One sloping bay on the underside of a welded aluminium shaking table needs closing, to stiffen the table's edge against twist.

Seen from above, the bay is a triangle between the centre lines of three upright plates, each 20 mm thick. Its corners are round posts: one of 110 mm at the datum, another of 110 mm at 860 mm along the rim, and one of 160 mm at 212.5 mm along and 491.9 mm inward. The surface drops 250 mm from the rim to the inner post. The table's deck closes the bay from above, and is tapped through only after welding.

Edge shear reaches about 15 kN. The table vibrates at up to 100 Hz, and the panel must not ring in that band. Twenty a year; painted after welding, used indoors.

Strength asks for little here: 15 kN along 750 mm of rim, in a 10 mm plate, is 2 MPa of shear. Ringing sets the thickness. A rough plate sum puts the first mode of a 10 mm panel of this area above 230 Hz. The frequency falls with thickness, so a 3 mm sheet would ring near 70 Hz, inside the band.

The panel slopes by atan(250 / 491.9) = 27°, so the flat outline is stretched in that direction by 1 / cos 27° = 1.12. The cut-outs for the posts become ellipses for the same reason. The sides lie 10 mm inside the centre lines, at the faces of the upright plates.

A laser cuts square edges, which would foul upright neighbours when tilted. The outline is trimmed so that both faces of the plate fit between them, and the weld fills the small wedge left. The material is 6061, to weld to the rest.

The panel is welded to the three upright plates, but not to the posts. Each cut-out there meets its post along a line at one face, which a close fit can seal during welding, and paint or chips afterwards. The bay would then trap the air heated by the last seam, and later the coolant from tapping the deck. So a 20 mm hole goes through the panel beside the inner post, at the low end of the bay. It leaves 15 mm of metal to the cut-out and to the nearest welded edge. Coolant that lies lower than the hole, up to 11 mm deep beside the post, is sucked out through it. Shear at the rim of a round hole makes four times the plain stress, here 8 MPa, which is still little.

The part in FreeCAD (millimetres):

```python
"""Side skin."""

import math

import FreeCAD as App
import Part
from FreeCAD import Vector

CORNERS = (0, 120, 240)
PLATE_T = 20
SKIN_T = 10
RIM = 860
BOSS_D = 110
FEET_R = 425
FOOT_D = 160
RIB_LOW = 1219
RIB_HIGH = 1469
VENT_D = 20
SKIN_VENT_AT = (270, 453)  # on the flat plate, beside the inner post: lets out hot air and coolant


def turned(point, angle):
    return App.Rotation(Vector(0, 0, 1), angle).multVec(Vector(*point))


FEET = [turned((0, -FEET_R, 0), a) for a in CORNERS]
SIDE_FACET = (FEET[1].y, RIM - FEET[1].x)


def facet_slope(foot):
    return math.atan2(RIB_HIGH - RIB_LOW, foot[1])


def skin_plate(corners, posts, slope, t=SKIN_T):
    """A plate let in at a slope between three upright plates and three round posts."""
    sides = [(corners[k - 1] - corners[k - 2]).Length for k in range(3)]
    middle = sum((c * s for c, s in zip(corners, sides)), Vector()) * (1 / sum(sides))
    inradius = abs((corners[1] - corners[0]).cross(corners[2] - corners[0]).z) / sum(sides)
    inner = [middle + (c - middle) * (1 - PLATE_T / 2 / inradius) for c in corners]
    stretch, shift = 1 / math.cos(slope), t / 2 * math.tan(slope)

    outlines = []
    for step in (shift, -shift):
        points = [Vector(c.x, c.y * stretch + step, 0) for c in inner]
        outlines.append(Part.Face(Part.makePolygon(points + points[:1])))
    profile = outlines[0].common(outlines[1])

    for c, d in zip(corners, posts):
        center = Vector(c.x, c.y * stretch + math.copysign(shift, middle.y - c.y), 0)
        ellipse = Part.Ellipse(center + Vector(0, d / 2 * stretch, 0), center - Vector(d / 2, 0, 0), center)
        profile = profile.cut(Part.Face(Part.Wire(ellipse.toShape())))

    face = profile.Faces[0]
    upper = face.extrude(Vector(0, 0, t / 2))
    lower = face.extrude(Vector(0, 0, -t / 2))
    return upper.fuse(lower).removeSplitter()


foot = SIDE_FACET

side_skin = skin_plate([Vector(0, 0, 0), Vector(RIM, 0, 0), Vector(*foot, 0)], (BOSS_D, BOSS_D, FOOT_D), facet_slope(foot))
side_skin = side_skin.cut(Part.makeCylinder(VENT_D / 2, 2 * SKIN_T, Vector(*SKIN_VENT_AT, -SKIN_T)))

result = side_skin
Part.show(result)
```
